Quantity first: 4,000 a year, two to each flow cuvette. The part closes one end of the sample chamber and lets the photometer's beam through, from 200 to 1,000 nm.

It is fused to a quartz body whose face is 9.6 mm wide and 15.5 mm high, measured up from the base, with 0.6 mm bevels at the lower corners and 0.2 mm at the upper ones. That face has a 2 mm chamber bore at 8.5 mm height, and grooves 1.4 mm wide that the window must roof over. Pressure inside reaches 3 bar.

Metal legs stand on both sides, 9.8 mm apart, and reach 1.25 mm beyond the bonded face. The outer face must stay at least 0.2 mm inside them so that nothing rubs it. The lower edge lands on the holder's floor with the body. The beam is 4 mm across, centred on the bore. The same part should serve at either end.

Ultraviolet down to 200 nm and a fused joint to quartz both lead to clear quartz glass of ultraviolet grade. The plate is diced from sheet, lapped and polished.

At 1.0 mm thick it lies 0.25 mm inside the legs. Taken as a simply supported strip across the 2 mm bore, it sees 0.75 × 0.3 × 2² / 1² = 0.9 MPa at 3 bar, which is low for quartz.

Its outline is the body's, 9.6 × 15.5 mm with the same corner bevels, so the edges can be ground flush after bonding. On the outer face the base and side edges have 0.6 mm bevels, because a sharp glass edge chips when it lands on the holder's floor or is handled. The top edge has 0.2 mm. The polished face that remains is 8.4 mm wide, twice the beam. The plate is symmetrical left to right, so it fits front or rear.

CAD program (build123d, mm):

```python
"""Window. Lies on its bond face, with its base edge on the x axis."""

from build123d import *

BODY = 12.5  # standard cuvette square, for a cuvette holder of 12.65 to 13
PATH = 10  # light path, the quartz body's thickness
BLOCK_W, BLOCK_H = 9.6, 15.5
SET_BACK = 0.25  # of the outer face inside the metal legs' ends, so that it never rubs on holder or bench
WINDOW_T = (BODY - PATH) / 2 - SET_BACK
BEVEL = 0.6
TOP_BEVEL = 0.2

with BuildPart() as window:
    with BuildSketch():
        Rectangle(BLOCK_W, BLOCK_H, align=(Align.CENTER, Align.MIN))
    extrude(amount=WINDOW_T)
    base_and_sides = window.edges().group_by(Axis.Z)[-1].sort_by(Axis.Y)[:3]
    base_corners = window.edges().filter_by(Axis.Z).group_by(Axis.Y)[0]
    chamfer(base_and_sides + base_corners, BEVEL)
    chamfer(window.edges().group_by(Axis.Z)[-1].sort_by(Axis.Y)[-1], TOP_BEVEL)
    chamfer(window.edges().filter_by(Axis.Z).group_by(Axis.Y)[-1], TOP_BEVEL)

result = window.part
```
